Design the pin on which a folding arm turns through 82° in a small lid damper. It passes through four steel walls, each 1.5 mm thick with a 4.3 mm hole: the base's two, 29.5 mm over their outsides, and just inside them the arm's two, 25.9 mm over their outsides.

Each side carries up to 580 N from the arm's wall to the base's wall. The pin must stay in for good, and the whole device may be no wider than 40 mm. It is used indoors, in plain view on a piano; we need 30,000 a year.

Nobody needs to take this joint apart, so a semi-tubular rivet is the cheapest way to hold it: one piece and no clip. It is cold-headed from soft C10C and nickel-plated, and its tail is rolled over at assembly.

The load doesn't call for hard steel. Arm wall and base wall are only 1.8 mm apart, centre to centre, so a 4 mm shank sees 580 × 1.8 / 6.28 = 166 MPa in bending and 46 MPa in shear.

The domed head is 6.5 mm across and 1.3 mm high; the set tail is 5.6 mm across and 0.8 mm high. Both cover the 4.3 mm holes, and the pin is 31.6 mm long overall. The tail's 2.8 mm hollow goes only 1 mm into the grip. It ends within the base's 1.5 mm wall, so the shank is solid where the load crosses.

The model, in FreeCAD:

```python
"""Pivot pin."""

import math

import FreeCAD as App
import Part
from FreeCAD import Vector

BASE_W = 29.5
PIN_D = 4
HEAD_D, HEAD_H, HEAD_RIM = 6.5, 1.3, 0.4
TAIL_D, TAIL_H, TAIL_R = 5.6, 0.8, 0.6  # the orbitally riveted end
HOLLOW_D, HOLLOW_DEEP = 2.8, 1  # in the tail


def pin(length):
    """Head and shank; the head stands on z = 0."""
    rise = HEAD_H - HEAD_RIM
    dome_r = ((HEAD_D / 2) ** 2 + rise**2) / (2 * rise)
    mid_x = HEAD_D / 4
    mid_z = HEAD_H - dome_r + math.sqrt(dome_r**2 - mid_x**2)
    top = Vector(0, 0, HEAD_H)
    rim = Vector(HEAD_D / 2, 0, HEAD_RIM)
    sides = Part.makePolygon([top, Vector(0, 0, 0), Vector(HEAD_D / 2, 0, 0), rim])
    dome = Part.Arc(rim, Vector(mid_x, 0, mid_z), top).toShape()
    profile = Part.Face(Part.Wire(sides.Edges + [dome]))
    head = profile.revolve(Vector(0, 0, 0), Vector(0, 0, 1), 360)
    shank = Part.makeCylinder(PIN_D / 2, length, Vector(0, 0, -length))
    return head.fuse(shank)


grip = BASE_W
end_z = -grip - TAIL_H

tail = Part.makeCylinder(TAIL_D / 2, TAIL_H, Vector(0, 0, end_z))
hollow = Part.makeCylinder(HOLLOW_D / 2, HOLLOW_DEEP + TAIL_H, Vector(0, 0, end_z))

body = pin(grip).fuse(tail).cut(hollow).removeSplitter()
end_edges = [e for e in body.Edges if e.BoundBox.ZMax < end_z + 0.01]
result = body.makeFillet(TAIL_R, end_edges)
Part.show(result)
```
